This lid closes a cup dropper and holds the clear cup tube above it; 200 are needed a year. Measured from the tube's axis and the top of the dropper's housing, the housing is 148 mm across and 140 mm inside, with four M4 screw lugs at 79 mm radius, at 45° to the main axes, and a 16 mm radius bulge centred 78 mm out over the drive pinion; the tube, 90 mm outside and 975 mm long, stands with its foot at 12 mm and passes through a fixed ring, 91 mm inside, at 873 mm, and cups with 80 mm rims fall through. Four cams turn on 6 mm pins at 51.25 mm radius, in line with the lugs, whose tips reach 4 mm up; the cams sweep out to 65 mm, a ring gear with outer teeth 131 to 138 mm across, whose top lies 19.8 mm below the datum, must not rise by more than 0.5 mm, and tube and cups weigh about 15 N.

Bearings, a tube socket and a gear retainer all have to sit in one cover. Printing it in PA12 gives them together, without a mould that 200 a year would hardly repay.

The base is a 7 mm plate that follows the housing, with an 83 mm passage for the cups. Above it a stepped collar rises to 33 mm. Its 90.4 mm socket starts at 12 mm, so it surrounds the tube over 20 mm and centres its foot. With 0.4 mm of play over that length the tube could still lean by about 20 mm at its top, so it is the fixed ring higher up that keeps it upright.

Underneath are four blind holes, 6.3 mm wide and 5 mm deep, which carry the upper ends of the cam pins. A skirt 3 mm thick hangs down 19.5 mm between radii of 66.5 and 69.5 mm. It passes outside the cams and stops 0.3 mm above the ring gear's outer teeth, so the ring can't climb out of mesh. The same 0.3 mm is the play in the pin holes, which printed faces need.

The model, in OpenSCAD:

```openscad
// Dropper lid.

$fn = 192;
eps = 0.01;

CLEAR_M4 = 4.5;  // ISO 273 medium
DROPPER_D = 148;
PASSAGE_D = 83;
DROPPER_FLOOR = 5;
DROPPER_H = 34;
DROPPER_LID = 7;
DROPPER_M = 1.25;
CAM_TEETH = 14;
RING_INNER = 96;
DROPPER_GEAR_W = 9;
OUTER_M = 1.5;  // the outer mesh is coarser, for the ring gear's play in its track
RING_OUTER = 90;
DROPPER_TEETH = 14;
CAM_R = DROPPER_M * (RING_INNER - CAM_TEETH) / 2;
DROPPER_PINION_R = OUTER_M * (RING_OUTER + DROPPER_TEETH) / 2;
CAM_ANGLES = [45, 135, 225, 315];
CAM_PIN = 6;
LUG_R = 79;
PRINT_PLAY = 0.3;
CUP_TUBE_D = 90;
CUP_TUBE_Z = 46;

GEAR_Z = DROPPER_FLOOR + 0.2;

socket = CUP_TUBE_D / 2 + 0.2;
bore = PASSAGE_D / 2;
floor_z = CUP_TUBE_Z - DROPPER_H;
skirt_h = DROPPER_H - GEAR_Z - DROPPER_GEAR_W - PRINT_PLAY;

module dropper_outline() {
    circle(d = DROPPER_D);
    translate([0, DROPPER_PINION_R]) circle(16);
    for (a = CAM_ANGLES)
        rotate(a) hull()
            for (r = [LUG_R - 14, LUG_R])
                translate([r, 0]) circle(7);
}

module cup_socket() {
    rotate_extrude()
        polygon([
            [bore - 1, DROPPER_LID - eps], [66, DROPPER_LID - eps], [66, DROPPER_LID],
            [64, 17], [54, 17], [53, 33], [socket + 1, 33], [socket, 32],
            [socket, floor_z], [bore - 1, floor_z]
        ]);
}

// a skirt keeps the ring gear down
module skirt() {
    translate([0, 0, -skirt_h])
        linear_extrude(skirt_h + eps)
            difference() {
                circle(69.5);
                circle(66.5);
            }
}

module holes(radius, diameter, depth) {
    for (a = CAM_ANGLES)
        rotate(a) translate([radius, 0, -eps])
            cylinder(d = diameter, h = depth + eps);
}

difference() {
    union() {
        linear_extrude(DROPPER_LID) dropper_outline();
        cup_socket();
        skirt();
    }
    translate([0, 0, -eps]) cylinder(r = bore, h = floor_z + 2 * eps);
    holes(CAM_R, CAM_PIN + PRINT_PLAY, 5);
    holes(LUG_R, CLEAR_M4, DROPPER_LID + eps);
}
```
